A servo motor has to be bolted to a reducer, and this part joins them. Put z = 0 on the reducer's rear face, with the motor's face at z = 45.5.

The reducer has a 70 g6 boss 6 mm high, four M6 threads 13 mm deep on an 88 mm circle at 45 degrees, and a 3 mm dowel at 90 degrees on that circle, standing out 5 mm. The motor has a 130 mm square flange, a 110 mm pilot up to 6 mm high and four M8 screws on a 145 mm circle.

Between them turns a clamp collar 62 mm across, from z = 9.5 to 27.5. Its screw head sweeps a 70 mm circle from z = 12 to 25. A 6 mm key must reach that screw from one side, square to the axis, at z = 18.5 and 22 mm off centre; coolant must not. Torque peaks at 70 N m. Stay within a 145 mm square and keep it light. We build 1,500 a year.

The motor's square flange sets the outline: 130 mm square, corners cut to a 165 mm circle, which leaves 6 mm outside the M8 threads. It is milled from a 6061-T6 block for low mass, and both centring bores are turned. Anodising protects it.

The 70 mm bore fits the boss. At z = 11.5 it opens to 102 mm, clear of the sweeping screw head. The floor left there takes four M6 screws, counterbored to z = 5 so their heads lie below it. At 10 N m they clamp with 33 kN and hold 33 × 0.15 × 44 = 220 N m by friction.

The motor recess is 110.03 mm and 7 mm deep, so the pilot never bottoms. M8 threads are 16 mm deep, twice their diameter. An M12 × 1.5 hole on the clamp screw's line admits the key and is closed by a flush taper plug. The plug keeps coolant out of that hole only: it would still creep in through bare joints with reducer and motor. So both faces of the adapter are coated with flange sealant as each joint is closed, in an unbroken ring that runs outside the M6 screws at the reducer and inside the M8 screws at the motor. Even if wet sealant halves the friction, the M6 screws hold 110 N m against the peak of 70 N m. The dowel's hole is 3.4 mm, since the boss centres and the dowel only clocks.

The model, in OpenSCAD:

```openscad
// Motor adapter.

$fn = 96;
LARGE_FN = 360; // the outline and the bores
eps = 0.01;

EDGE = 0.3; // broken edges
LEAD = 0.5; // lead-in of bores, spigots and journals
DRILL_POINT = 118;
TAP_DRILL = 6.8; // M8
CLEARANCE_HOLE = 6.6; // M6
COUNTERBORE = 11; // M6
DOWEL_SLIP_D = 3.4; // the spigot centres, and the dowel only clocks
DOWEL_HOLE_L = 8;
PLUG_D = 12;
PLUG_PITCH = 1.5;
BOSS_D = 70;
ADAPTER_PCD = 88;
ADAPTER_DOWEL_ANGLE = 90;
ADAPTER_W = 130;
ADAPTER_CORNER_D = 165;
ADAPTER_L = 45.5;
MOTOR_PILOT_D = 110; // 130 mm servo flange
MOTOR_PILOT_L = 7;
MOTOR_RECESS_D = MOTOR_PILOT_D + 0.03; // G7, +0.012 to +0.047, for an h7 or j6 pilot
MOTOR_SCREW = 8; // four M8 on 145
MOTOR_PCD = 145;
MOTOR_THREAD_L = 16;
MOTOR_DRILL_L = 20;
CLAMP_ROOM_D = 102;
ADAPTER_FLOOR = 11.5;
ADAPTER_HEAD_Z = 5;
CLAMP_Z = ADAPTER_L - 27; // line of the plug and the clamp screw
CLAMP_OFFSET = 22;
PLUG_THREAD_L = 13;
PLUG_MOUTH_D = 13.5;
CORNER_ANGLE = 45;

recess_z = ADAPTER_L - MOTOR_PILOT_L;
core_d = PLUG_D - PLUG_PITCH;

function point_length(d, angle = DRILL_POINT) = d / 2 / tan(angle / 2);

// A drilled hole with its point, from z = 0 down.
function drill_section(d, depth) = [[d, -depth], [0, -depth - point_length(d)]];

// A turned piece, from the corners (diameter, z) of half its section.
module turned(corners) {
    rotate_extrude()
        polygon([for (c = corners) [c[0] / 2, c[1]]]);
}

module tapped_hole(size, tap_drill, thread_l, drill_l) {
    turned(concat(
        [[0, eps], [size, eps], [size, -thread_l], [tap_drill, -thread_l]],
        drill_section(tap_drill, drill_l)));
}

module blind_hole(d, depth) {
    turned(concat([[0, eps], [d, eps]], drill_section(d, depth)));
}

module polar_locations(radius, count, start) {
    for (i = [0 : count - 1])
        rotate([0, 0, start + i * 360 / count])
            translate([radius, 0, 0])
                children();
}

module outline(inset = 0) {
    intersection() {
        square(ADAPTER_W - 2 * inset, center = true);
        circle(d = ADAPTER_CORNER_D - 2 * inset, $fn = LARGE_FN);
    }
}

// both end faces get flange sealant at assembly, against coolant
module body() {
    hull() {
        linear_extrude(ADAPTER_L)
            outline(EDGE);
        translate([0, 0, EDGE])
            linear_extrude(ADAPTER_L - 2 * EDGE)
                outline();
    }
}

module bores() {
    turned([
        [0, -eps],
        [BOSS_D + 2 * LEAD, -eps],
        [BOSS_D + 2 * LEAD, 0],
        [BOSS_D, LEAD],
        [BOSS_D, ADAPTER_FLOOR - EDGE],
        [BOSS_D + 2 * EDGE, ADAPTER_FLOOR],
        [CLAMP_ROOM_D, ADAPTER_FLOOR],
        [CLAMP_ROOM_D, recess_z - EDGE],
        [CLAMP_ROOM_D + 2 * EDGE, recess_z],
        [MOTOR_RECESS_D, recess_z],
        [MOTOR_RECESS_D, ADAPTER_L - LEAD],
        [MOTOR_RECESS_D + 2 * LEAD, ADAPTER_L],
        [MOTOR_RECESS_D + 2 * LEAD, ADAPTER_L + eps],
        [0, ADAPTER_L + eps]
    ], $fn = LARGE_FN);
}

module counterbored_hole() {
    translate([0, 0, -eps])
        cylinder(d = CLEARANCE_HOLE, h = ADAPTER_FLOOR + 2 * eps);
    translate([0, 0, ADAPTER_HEAD_Z])
        cylinder(d = COUNTERBORE, h = ADAPTER_FLOOR - ADAPTER_HEAD_Z + eps);
}

// the way in for the clamp screw's key
module plug_hole() {
    turned([
        [0, eps],
        [PLUG_MOUTH_D + 2 * eps, eps],
        [PLUG_D, -(PLUG_MOUTH_D - PLUG_D) / 2],
        [PLUG_D, -PLUG_THREAD_L],
        [core_d, -PLUG_THREAD_L],
        [core_d, -ADAPTER_W / 2],
        [0, -ADAPTER_W / 2]
    ]);
}

difference() {
    body();
    bores();
    polar_locations(ADAPTER_PCD / 2, 4, CORNER_ANGLE)
        counterbored_hole();
    translate([0, 0, ADAPTER_L])
        polar_locations(MOTOR_PCD / 2, 4, CORNER_ANGLE)
            tapped_hole(MOTOR_SCREW, TAP_DRILL, MOTOR_THREAD_L, MOTOR_DRILL_L);
    polar_locations(ADAPTER_PCD / 2, 1, ADAPTER_DOWEL_ANGLE)
        rotate([180, 0, 0])
            blind_hole(DOWEL_SLIP_D, DOWEL_HOLE_L);
    translate([ADAPTER_W / 2, -CLAMP_OFFSET, CLAMP_Z])
        rotate([0, 90, 0])
            plug_hole();
}
```
